Turned by a handle, this part draws the moving jaw of a bench vise towards the fixed one. Lengths are from the shoulder that pushes the jaw, backwards positive.

- Jaw wall: 18.5 mm hole, inner face at 14. The shoulder bears on a hardened washer, 19.15 x 26 x 1.5 mm, in a 26.5 mm counterbore.
- Behind the wall: a spring between two washers of 18.15 mm bore, 27 mm long in all, slid on from the rear and held by a 3.2 mm split pin.
- Fixed nut: Tr18 x 4, right hand, 32 mm long. Its front is at 98 with the jaws closed and at 228 fully open, and it should stay fully engaged.
- Handle: 12 mm rod that slides across, with 17.5 mm balls. The jaw's nose reaches 10 mm in front of the shoulder, and the balls must clear it.
- Load: 17.8 kN pull and 53 N m.
- Greased; filings and damp. Make 4,000 a year.

Both ends of the nut's travel fix the thread: it runs from 92 to 260 mm, so the nut is full when the jaws are closed and when they are 130 mm open. In front of it is an 8 mm run-out for the threading tool, 13 mm across at its narrowest. There the pull gives 17,800 / 133 = 134 MPa, and the thread's torque of about 29 N m adds 67 MPa of shear. C45 carries this.

The shank is 17.9 mm, so the washers pass over thread and shank alike. The pin hole is at 42.5, just behind the spring pack.

The head is 25 mm across, which covers most of the thrust washer and fits the counterbore, and 36 long. Its 12.5 mm cross hole lies 24 mm in front of the shoulder, so the balls clear the nose by about 5 mm.

The spindle is turned from bar against a tailstock, cross-drilled in a jig and zinc plated.

The model, in CadQuery:

```python
"""Spindle."""

from math import radians, tan
import cadquery as cq

NOSE_X = -66
SEAT_X = -62.5
FRONT_WALL = 16
HEAD_D = 25
HEAD_L = 36
CHAMFER = 1
HANDLE_AT = -24
HANDLE_HOLE = 12.5
THREAD_D, LEAD, FLANK, ROOT_W, CREST_GAP = 18, 4, 15, 1.45, 0.25  # Tr18 x 4, right hand
SHANK_D = 17.9
THREAD_X = (92, 260)
RELIEF_W = 8
ROOT_D = THREAD_D - LEAD - 2 * CREST_GAP
THRUST = (19.15, 26, 1.5)  # DIN 988 S 19 x 26, hardened; its bore clears the radius under the head
WASHER = (18.15, 25, 1.5)  # DIN 988 S 18 x 25
PIN_HOLE = 3.2
PIN_D = 2.9
SPRING_L = 24
WALL_X = NOSE_X + FRONT_WALL - SEAT_X + THRUST[2]
PIN_AT = WALL_X + 2 * WASHER[2] + SPRING_L + PIN_D / 2


def thread_groove(root_d, open_d, first, turns):
    """The turns of a trapezoidal groove round Z, the first of them beginning at z = first on the +x side."""
    mouth = ROOT_W + abs(open_d - root_d) * tan(radians(FLANK))
    path = cq.Wire.makeHelix(LEAD, LEAD, root_d / 2)
    turn = (
        cq.Workplane("XZ")
        .polyline([(root_d / 2, -ROOT_W / 2), (open_d / 2, -mouth / 2), (open_d / 2, mouth / 2), (root_d / 2, ROOT_W / 2)])
        .close()
        .sweep(path, isFrenet=True)
        .val()
    )
    return [turn.moved(cq.Location((0, 0, first + k * LEAD))) for k in range(turns)]


def spindle_profile():
    """Radius and z of the turned spindle, from its tail to its head's face."""
    (start, end), r, root = THREAD_X, SHANK_D / 2, ROOT_D / 2 - 0.25
    rise = r - root
    return [(root, end), (r, end - rise), (r, start + rise), (root, start), (root, start - RELIEF_W + rise), (r, start - RELIEF_W),
            (r, 0), (HEAD_D / 2, 0), (HEAD_D / 2, CHAMFER - HEAD_L), (HEAD_D / 2 - CHAMFER, -HEAD_L)]


groove = thread_groove(ROOT_D, THREAD_D + 0.5, THREAD_X[0] - LEAD / 2, (THREAD_X[1] - THREAD_X[0]) // LEAD + 1)
handle_hole = cq.Workplane("XZ", origin=(0, 0, HANDLE_AT)).circle(HANDLE_HOLE / 2).extrude(HEAD_D, both=True)
pin_hole = cq.Workplane("YZ", origin=(0, 0, PIN_AT)).circle(PIN_HOLE / 2).extrude(THREAD_D, both=True)
spindle = (
    cq.Workplane("XZ")
    .polyline([(0, THREAD_X[1]), *spindle_profile(), (0, -HEAD_L)])
    .close()
    .revolve(360, (0, 0, 0), (0, 1, 0))
    .cut(handle_hole)
    .cut(pin_hole)
)

result = cq.Workplane(obj=spindle.val().cut(*groove)).clean()
```
